- The job is grip: this tyre drives a 2.6 kg floor robot over smooth floors, rugs and 15 mm door sills.
- It sits on an ABS hub rim, 58 mm in diameter at mid-width and 18 mm wide. The rim falls by 0.16 mm in radius toward each edge.
- The axle stands 34 mm above the floor.
- A fender has an inside radius of 36.5 mm about the axle. A fixed plate stands 2.5 mm from the rim's inner edge. The gearcase, which swings with the wheel, stands 1 mm from the rim's outer edge.
- Load on the wheel is up to 12.8 N, and drive torque up to 0.45 N m, in both directions.
- It must not creep on the rim or come off, and must not mark floors.
- Two per robot, 100,000 a year.

A stretched-on rubber ring could creep under 0.45 N m. I mould TPU straight over the hub, where it bonds to the ABS. The shear is small: 0.45 N m / 29 mm = 15.5 N on 3,280 mm² of rim. The rim's crown also keeps the tyre from moving sideways.

The outside radius is 34 mm, as the axle height asks, which leaves 2.5 mm to the fender. The tyre is 5 mm thick, and its width stays at the rim's 18 mm to keep the gaps to the plate and, only 1 mm, to the gearcase.

For sills the tread has edges that can hook on. Each half of the width has 24 notches, 3 mm wide and 1.5 mm deep, with lugs about 6 mm long between them. The two rows are staggered by half a pitch, so a lug of one row covers the notch of the other and the wheel rolls evenly. The mould parts between the rows, and each row has 0.6° of draft away from that line.

CAD program (CadQuery, mm):

```python
"""Tyre. The axle is the z axis, +z points out of the robot, and the tyre's mid-width lies at z = -11.8."""

import math
import cadquery as cq

DRAFT = 1
STEEP = 0.6
WHEEL_R, WHEEL_W, TRACK, HUB_R = 34, 18, 233, 29
LUGS, LUG_GAP, LUG_H = 24, 3, 1.5
ARM_Y = 128.3
WHEEL_MID = TRACK / 2 - ARM_Y


def make_row():
    """The inner half of the tyre, with its mid-width at z = 0 and a gap between lugs on +x."""
    half = WHEEL_W / 2
    steep = half * math.tan(math.radians(STEEP))
    draft = half * math.tan(math.radians(DRAFT))
    ring = (
        cq.Workplane("XZ")
        .polyline([(HUB_R, 0), (WHEEL_R, 0), (WHEEL_R - steep, -half), (HUB_R - draft, -half)])
        .close()
        .revolve(360, (0, 0), (0, 1))
    )
    # the gaps are widest at the tyre's side and narrow towards its mid-width
    gaps = (
        cq.Workplane("XY", origin=(0, 0, -half))
        .polarArray(WHEEL_R, 0, 360, LUGS)
        .rect(2 * LUG_H + 2 * steep, LUG_GAP + 2 * steep)
        .extrude(half, taper=STEEP)
    )
    return ring.cut(gaps)


def make_tyre():
    row = make_row()
    # two rows of staggered lugs
    outer = row.mirror("XY").rotate((0, 0, 0), (0, 0, 1), 90 / LUGS)
    inner = row.rotate((0, 0, 0), (0, 0, 1), 180 / LUGS + 90 / LUGS)
    return outer.union(inner).translate((0, 0, WHEEL_MID))


result = make_tyre()
```
